The core of a knee's hydraulic cylinder closes the housing and holds the swing damper. Heights run up from its lower rim, which trips a release finger.

- Housing: M37 x 1, 37.5 pilot bore, end face at 62.8.
- A 27 x 35 ring seal slides outside, from 4 to 26; its spring pushes up at 55.8 with 400 N.
- A stop ring (bore 26.05, 1.5 thick) is held at 1.8.
- A 22 mm piston cage with disc springs enters to 13.5.
- A valve ring, spigot 14.03, stands at 15.8.
- The damper's bushing starts at 16.5 with a cone, 20.48 mm and 3.3 degrees a side, metering through 0.025. Its sleeve is 23.49, then M24 x 0.5.
- A hollow screw follows: same thread, then 24.49 from 66.4 at mid setting.
- An indicator ring, bore 34.06, turns 270 degrees on top; its lug spans 39.
- O-rings: 23.5 x 1 round the sleeve, 31 x 1.5 inside the indicator. A snap ring of 1 mm wire holds the stop ring.
- Damper oil returns below; the spring's room breathes.
- 1,200 a year.

A metering gap of 0.025 mm can't survive a stack of separate centred parts. So cone land, sleeve bore, thread and outer track are all in one piece, turned from 7075-T6 and anodised. Then the sleeve bore and the track are honed, and the cone land is ground. In the housing, a 37.44 mm pilot centres it, not the thread.

The cone land is 1.2 mm long, at the bushing's own angle. Below it a floor carries the valve ring, and two 1.5 mm holes let the damper's oil back down. The skirt is bored 22.6 mm for the cage. A step of 26 mm with a round groove takes the stop ring and a snap ring.

The tube's wall is thinnest behind the sleeve's O-ring groove: (27 - 25.05) / 2 = 0.98 mm. Two more 1.5 mm holes go down through the flange. They vent the spring's room and fit a pin spanner. On the top rim one lug of 51 degrees is left standing: 360 - 39 - 51 = 270 degrees for the indicator.

CAD program (CadQuery, mm):

```python
"""Dashpot."""

import math
import cadquery as cq


def sin(degrees):
    return math.sin(math.radians(degrees))


def cos(degrees):
    return math.cos(math.radians(degrees))


def tan(degrees):
    return math.tan(math.radians(degrees))


def groove(d, root, z, width):
    """The four corners of a square groove that starts at z."""
    return [(d, z), (root, z), (root, z + width), (d, z + width)]


EDGE, LEAD_IN = 0.3, 0.5
DASHPOT_D = 27
HOUSING_AT = 12
HOUSING_LENGTH = 104.2
BAND_D = 40
TOP_THREAD = 37
PILOT_D = TOP_THREAD + 0.5
PILOT = 1.5
PILOT_PLAY = 0.06
SCALE_TICKS = 10
SCALE_STEP = 30
PISTON_AT = 42.4
CAGE_D = 22
CAGE_TOP = 21.5
WEIGHT_Z = 10.2
FINGER_TOP = 0.4
TRIP_GAP = 0.4
DISCS = 4
DISC_HEIGHT = 0.75
DISCS_AT = PISTON_AT + CAGE_TOP
SNAP_WIRE = 1
SWING_THREAD, SWING_PITCH, SWING_TURN, EXTENSION_TURN = 24, 0.5, 312, SCALE_STEP * (SCALE_TICKS - 1)
CONE_D = 21
CONE_LENGTH = 4.5
CONE_ANGLE = 3.3
CONE_GAP = 0.025
CONE_LAND = 1.2
CONE_TIP = CONE_D - 2 * CONE_LENGTH * tan(CONE_ANGLE)
LAND_SMALL, LAND_LARGE = (CONE_TIP + 2 * (CONE_GAP + z * tan(CONE_ANGLE)) for z in (0, CONE_LAND))
DASHPOT_AT = PISTON_AT + WEIGHT_Z + FINGER_TOP + TRIP_GAP
DASHPOT_SKIRT, DASHPOT_FLOOR, DASHPOT_LENGTH, DASHPOT_NECK_D = DISCS_AT + DISCS * DISC_HEIGHT - DASHPOT_AT, 15.8, 70.8, 34
DASHPOT_FLANGE = HOUSING_AT + HOUSING_LENGTH - DASHPOT_AT
DASHPOT_BOSS, DASHPOT_RING_Z, DASHPOT_SNAP_Z, DASHPOT_CONE = DASHPOT_FLANGE - 7, 65.8, 1.5, 16.5
DASHPOT_STEP_D, DASHPOT_STEP, DASHPOT_RELIEF = 26, 3.4, DASHPOT_FLANGE - PILOT - 1.5
SUPPORT_SEAT_D, SLEEVE_RING_Z, SWING_THREAD_Z, SWING_LAND_D = 14, 41.8, (48.4, 65.5), 24.5
RETURN_PORT_R, VENT_R, SMALL_HOLE = 9, 14.4, 1.5
STOP_LUG, STOP_LUG_ID, STOP_LUG_OD = 1, 29, 33
RIM_D, RIM_STEP, RIM_CORNER = 27.2, DASHPOT_LENGTH - 2, 1.5  # outside this rim the top is cut down, so that the lug stands 3 high: the indicator can rise by 1.6 at most
DASHPOT_OUT = [(DASHPOT_STEP_D, 0, EDGE), (DASHPOT_STEP_D, DASHPOT_STEP), (DASHPOT_D, DASHPOT_STEP, EDGE), (DASHPOT_D, DASHPOT_BOSS), (TOP_THREAD, DASHPOT_BOSS, 0.6),
               *groove(TOP_THREAD, TOP_THREAD - 1.4, DASHPOT_RELIEF, 1.5)[:3], (PILOT_D - PILOT_PLAY, DASHPOT_FLANGE - PILOT), (PILOT_D - PILOT_PLAY, DASHPOT_FLANGE), (BAND_D, DASHPOT_FLANGE),
               (BAND_D, DASHPOT_FLANGE + 1.5), (DASHPOT_NECK_D, DASHPOT_FLANGE + 1.5), *groove(DASHPOT_NECK_D, 31.4, DASHPOT_RING_Z, 2), (DASHPOT_NECK_D, RIM_STEP - LEAD_IN),
               (STOP_LUG_OD, RIM_STEP), (STOP_LUG_OD, DASHPOT_LENGTH + STOP_LUG)]
SWING_CORE = SWING_THREAD - SWING_PITCH
DASHPOT_IN = [(CAGE_D + 0.6, 0), (CAGE_D + 0.6, DASHPOT_SKIRT), (SUPPORT_SEAT_D, DASHPOT_SKIRT), (SUPPORT_SEAT_D, DASHPOT_FLOOR),
              (LAND_SMALL, DASHPOT_FLOOR), (LAND_SMALL, DASHPOT_CONE), (LAND_LARGE, DASHPOT_CONE + CONE_LAND), (SWING_CORE, DASHPOT_CONE + CONE_LAND),
              *groove(SWING_CORE, 25.05, SLEEVE_RING_Z, 1.3), (SWING_CORE, SWING_THREAD_Z[0] - 1.3), *groove(SWING_THREAD, 24.2, SWING_THREAD_Z[0] - 1.3, 1.3)[1:],
              (SWING_THREAD, SWING_THREAD_Z[1]), (SWING_LAND_D, SWING_THREAD_Z[1]), (SWING_LAND_D, DASHPOT_LENGTH, LEAD_IN), (STOP_LUG_ID, DASHPOT_LENGTH), (STOP_LUG_ID, DASHPOT_LENGTH + STOP_LUG)]
LIMIT_R = 18.6
LIMIT_D = 3


def corners(outside, inside):
    """A turned section as one closed run of (radius, z), its chamfers cut."""
    run = outside + inside[::-1]
    spots, out = [cq.Vector(p[0] / 2, p[1]) for p in run], []
    for k, p in enumerate(run):
        if len(p) > 2:
            for q in (spots[k - 1], spots[(k + 1) % len(run)]):
                c = spots[k] + (q - spots[k]).normalized() * p[2]
                out.append((c.x, c.y))
        else:
            out.append((spots[k].x, spots[k].y))
    return out


def sector(middle, angle, radius, height):
    """A wedge from the axis, angle wide about the direction middle."""
    ends = [(radius * cos(middle + a), radius * sin(middle + a)) for a in (-angle / 2, angle / 2)]
    return cq.Workplane("XY").polyline([(0, 0), *ends]).close().extrude(height)


def lug_angle(pin_d, radius):
    """The angle that the indicator's lug spans. The pin that drags it round has SWING_TURN of free turn."""
    return 360 - SWING_TURN - 2 * math.degrees(math.asin(pin_d / 2 / radius))


lug = sector(90, 360 - EXTENSION_TURN - lug_angle(LIMIT_D, LIMIT_R), BAND_D, DASHPOT_LENGTH + 2 * STOP_LUG)

dashpot = cq.Workplane("XZ").polyline(corners(DASHPOT_OUT, DASHPOT_IN)).close().revolve(360, (0, 0, 0), (0, 1, 0))

# the rim is cut down but for the lug that ends the indicator's turn
top = cq.Workplane("XY").workplane(offset=DASHPOT_LENGTH).circle(DASHPOT_NECK_D).extrude(STOP_LUG).cut(lug)
step = (
    cq.Workplane("XY").workplane(offset=RIM_STEP)
    .circle(DASHPOT_NECK_D / 2).circle(RIM_D / 2).extrude(DASHPOT_LENGTH - RIM_STEP)
    .cut(lug)
    .edges("|Z").edges(">>Y[-2]").fillet(RIM_CORNER)
)
snap_groove = (
    cq.Workplane("XZ").moveTo(DASHPOT_STEP_D / 2, DASHPOT_SNAP_Z).circle(SNAP_WIRE / 2)
    .revolve(360, (0, 0, 0), (0, 1, 0))
)
# to the oil below the floor
return_ports = (
    cq.Workplane("XY").workplane(offset=DASHPOT_SKIRT)
    .pushPoints([(RETURN_PORT_R, 0), (-RETURN_PORT_R, 0)]).circle(SMALL_HOLE / 2)
    .extrude(DASHPOT_FLOOR - DASHPOT_SKIRT)
)
# for a pin spanner; they vent the spring's room
vents = (
    cq.Workplane("XY").workplane(offset=DASHPOT_BOSS)
    .pushPoints([(VENT_R, 0), (-VENT_R, 0)]).circle(SMALL_HOLE / 2)
    .extrude(DASHPOT_LENGTH - DASHPOT_BOSS)
)

result = dashpot.cut(top).cut(step).cut(snap_groove).cut(return_ports).cut(vents)
```
